The battery of a portable lifter must stay put when the lifter hangs on its side or is dropped into a van; allow 5 g. The same part carries the control board and a small alarm cell, so that all three come out together.

Datum: centre of the battery's top. X runs along the battery, Y across.
- Battery: 151 x 65 mm, 2.5 kg. Its terminals are at X 65, Y 22.5 and -22.5. With their plugs they fill Y 20.5 to 24.5 and X 61.5 to 68.5, 15 mm high. Someone will fit it turned end for end, and that must not cause a short.
- Two posts at X 81.5 and -81.5, 10 mm across flats, M4 threads, tops 4 mm above the battery. They stand 1 mm from its ends.
- Beside the battery, 1 mm from it, stand a steel plate with its face at Y 33.5 and a vacuum tank with its face at Y -33.5. The clamp must fit between them.
- A foam pad, 64 x 42 mm, centred at X -6, presses on the battery.
- Control board: four M3 standoffs at 86 x 50 mm, centred at X 5.
- Cell holder: two M3 screws at X -60, 18 mm apart across.

150 a year.

One flat plate can bridge the posts and serve as the tray: 3 mm DC01, laser-cut, holes finished in a jig, zinc-plated. It needs no bend, because the posts already stand 4 mm above the battery and the foam fills the gap.

The deck, X -44 to 54 and 60 mm wide, carries the board's standoffs and backs the foam. From it an arm 18 mm wide runs to each post. At the terminals it passes 11.5 mm clear of the plugs. Towards the other end a tongue 30 mm wide carries the cell holder. If the battery is turned round, its terminals would still be about 7 mm from this steel, so the clamp cannot bridge them.

The posts, the steel plate and the tank stop the battery sideways, so the clamp has only to hold it down. At 5 g the battery pushes with 123 N, half to each post. The weakest place is the arm where it leaves the deck: 61 N x 27.5 mm / 27 mm³ = 62 MPa, which this mild steel bears. Two screws free the whole tray, and its corners are rounded to 2 mm to spare the wires.

The model, in CadQuery:

```python
"""Battery clamp. Holds the battery down, and carries the board and the alarm cell. At both ends it passes between the tabs, so it cannot short a battery that is turned round.
X and Y are the brief's; Z 0 is the plate's underside, 4 mm above the battery's top. Names that end in _Y give places along X."""

import cadquery as cq

SIDES = (-1, 1)
CLEAR = {3: 3.4, 4: 4.5, 5: 5.5, 8: 9}
STANDOFF_HOLE = 4.2
BATTERY_PILLAR_Y = 81.5
CLAMP_T, CLAMP_W, CLAMP_DECK, CLAMP_ARM, CLAMP_TONGUE = 3, 60, (-44, 54), 18, (-70, 30)  # from the battery's middle, like the board and the cell
BOARD_Y = 5
BOARD_HOLES = (86, 50)
CELL_Y, CELL_SCREWS = -60, 18


def grid(a, b):
    return [(s * a / 2, t * b / 2) for s in SIDES for t in SIDES]


STANDOFFS = [(BOARD_Y + x, y) for x, y in grid(*BOARD_HOLES)]
CELL_HOLES = [(CELL_Y, s * CELL_SCREWS / 2) for s in SIDES]

clamp = (
    cq.Workplane("XY")
    .moveTo(sum(CLAMP_DECK) / 2, 0)
    .rect(CLAMP_DECK[1] - CLAMP_DECK[0], CLAMP_W)
    .extrude(CLAMP_T)
    .moveTo(CLAMP_TONGUE[0] / 2, 0)
    .rect(-CLAMP_TONGUE[0], CLAMP_TONGUE[1])
    .extrude(CLAMP_T)
    .moveTo(0, 0)
    .rect(2 * BATTERY_PILLAR_Y + 13, CLAMP_ARM)
    .extrude(CLAMP_T)
    .edges("|Z")
    .fillet(2)
)
for d, places in ((CLEAR[4], [(s * BATTERY_PILLAR_Y, 0) for s in SIDES]), (STANDOFF_HOLE, STANDOFFS), (3, CELL_HOLES)):
    clamp = clamp.faces(">Z").workplane(origin=(0, 0, 0)).pushPoints(places).hole(d)

result = clamp
```
